Inside a gas cabinet, a horizontal member joins the two side walls and holds the saddles that keep two gas cylinders upright; there is one at each of two heights, which makes 400 a year. The walls are 3 mm mild steel with inner faces 674 mm apart, and from the middle between them the saddles' M6 screws sit at ±73 and ±233 mm, all on one level, with the saddles' flat backs against the front of this part. In an earthquake each saddle pushes or pulls with up to 610 N, forward, back or sideways, while the cylinders' weight stands on scales; the back wall lies 112 mm behind the saddles' backs, air from the rear intakes must rise in between, and once the body is welded only the front can be reached.

The hard case is both cylinders leaning the same way: 610 N at 153 mm either side of the middle, on a member that spans 674 mm. Each load acts 184 mm from its wall, which gives 610 x 184 = 112 N m between them.

A flat strip 40 x 3 mm has a section modulus of only 60 mm³ and would see about 1,870 MPa. I fold the same 3 mm mild steel into a tray 40 mm high and 25 mm deep. Even across a screw hole that gives about 830 mm³ and 135 MPa, against 235 at yield. The depth of 25 mm leaves 87 mm to the back wall for the rising air.

The ends are folded too, so each meets its side wall with a flat face that can be welded all round. Four 8.7 mm holes take self-clinching M6 nuts, since nobody can hold a loose nut behind the rail. Laser and brake make it without special dies, and it is powder coated with the body.

The model, in OpenSCAD:

```openscad
// Saddle rail, drawn lying on its back: x runs to the right from the middle between the walls, y up, and z forward from the face that the saddles meet.

$fn = 96;

WALL = 3;
SEAM = 0.2;  // gap at a corner; the corners and bend reliefs are welded shut, and drawn without the bead
CLINCH_HOLE = 8.7;
WIDTH = 680;
INNER_W = WIDTH - 2 * WALL;
SIDE_PITCH = 306;  // from the left cylinder's axis to the right one's
SIDES = [-SIDE_PITCH / 2, SIDE_PITCH / 2];
RAIL_H = 40;
RAIL_DEPTH = 25;
SADDLE_SCREWS = 160;
SADDLE_RAIL_XS = [for (x = SIDES, s = [-1, 1]) x + s * SADDLE_SCREWS / 2];
eps = 0.01;

// Rectangle from y = bottom to y = top, with its two upper corners rounded.
module arch(width, bottom, top, r) {
    hull() {
        for (s = [-1, 1])
            translate([s * (width / 2 - r), top - r])
                circle(r);
        translate([-width / 2, bottom])
            square([width, top - r - bottom]);
    }
}

// Sheet bent at right angles into a channel that opens towards -y, extruded length / 2 to each side.
module channel(width, depth, t, length) {
    linear_extrude(height = length, center = true)
        difference() {
            arch(width, -depth, 0, 2 * t);
            arch(width - 2 * t, -depth - eps, -t, t);
        }
}

// A tray with its outer face on z = 0 and four flanges folded down; all four reach the corners.
module pan(w, h, depth, t) {
    flange_h = depth - 2 * t;

    rotate([90, 0, 0])
        channel(w, depth, t, h - 4 * t);
    rotate([90, 0, 90])
        channel(h, depth, t, w - 4 * t);

    for (s = [-1, 1]) {
        translate([0, s * (h - t) / 2, -depth + flange_h / 2])
            cube([w - 2 * t - 2 * SEAM, t, flange_h], center = true);
        translate([s * (w - t) / 2, 0, -depth + flange_h / 2])
            cube([t, h - 2 * t - 2 * SEAM, flange_h], center = true);
    }
}

difference() {
    pan(INNER_W, RAIL_H, RAIL_DEPTH, WALL);
    for (x = SADDLE_RAIL_XS)
        translate([x, 0, -WALL - eps])
            cylinder(d = CLINCH_HOLE, h = WALL + 2 * eps);
}
```
